We want a slim gold-coloured border round the door opening of a cabinet. This part is the horizontal strip, used above and below the doors, 600 a year.

The opening is 962 mm wide and 608 high. Along its front edge runs a rebate, 4.5 mm deep measured away from the opening and 7 mm from front to back. The strip may not enter the opening, because the doors pass 2 to 3 mm from it. It may stand up to 5 mm in front of the case. At each end it meets a vertical strip of the same section, and the corner is seen from close by.

The wooden case swells and shrinks with the seasons, so each end of the rebate shifts by about 0.7 mm. Hands and sleeves will brush the front edge.

Brass C360 flat, 10 x 4 mm, gives the colour in a section that only needs sawing, polishing and a clear lacquer. Seven millimetres sit in the rebate and 3 stand proud as a fine frame line. The long edges are rounded to 1 mm for hands and sleeves.

The strip is 4 mm thick in a 4.5 mm rebate. The remaining 0.5 mm is for a bed of foam tape. Rigid glue would have to hold the brass against the moving wood, while the tape can shear by the 0.7 mm.

The ends are mitred, so no sawn end shows at the corner. The strip measures 961.4 mm on the face towards the opening and 969.4 on the face against the tape. That is 0.3 mm short at each end, which lets the fitter set the strip in clear of the tape and then press it home.

The model, in FreeCAD:

```python
"""Long trim. Mitred strip along x; its +z face looks into the opening."""

import FreeCAD as App
import Part
from FreeCAD import Vector

WIDTH = 1000
BOARD = 18
VENEER_T = 1
LIPPING_T = 7  # solid wood on the front edges
TRIM_T, TRIM_PROUD, TRIM_R = 4, 3, 1
TRIM_PLAY = 0.3
CASE_W = WIDTH - 2 * VENEER_T
CLEAR_W = CASE_W - 2 * BOARD


def trim_length(clear):
    """Along the strip's axis, between its mitres."""
    return clear + TRIM_T - 2 * TRIM_PLAY


clear = CLEAR_W
half = trim_length(clear) / 2
length = clear + 2 * TRIM_T
depth = LIPPING_T + TRIM_PROUD

# 45 degree mitres, longest on the -z face
profile = Part.makePolygon([
    Vector(-half - TRIM_T, -depth, -TRIM_T),
    Vector(half + TRIM_T, -depth, -TRIM_T),
    Vector(half - TRIM_T, -depth, TRIM_T),
    Vector(-half + TRIM_T, -depth, TRIM_T),
    Vector(-half - TRIM_T, -depth, -TRIM_T),
])
mitres = Part.Face(profile).extrude(Vector(0, 2 * depth, 0))

trim = Part.makeBox(length, depth, TRIM_T, Vector(-length / 2, -depth / 2, -TRIM_T / 2))
long_edges = [e for e in trim.Edges if e.BoundBox.XLength > length / 2]
trim = trim.makeFillet(TRIM_R, long_edges).common(mitres)

result = trim
Part.show(result)
```
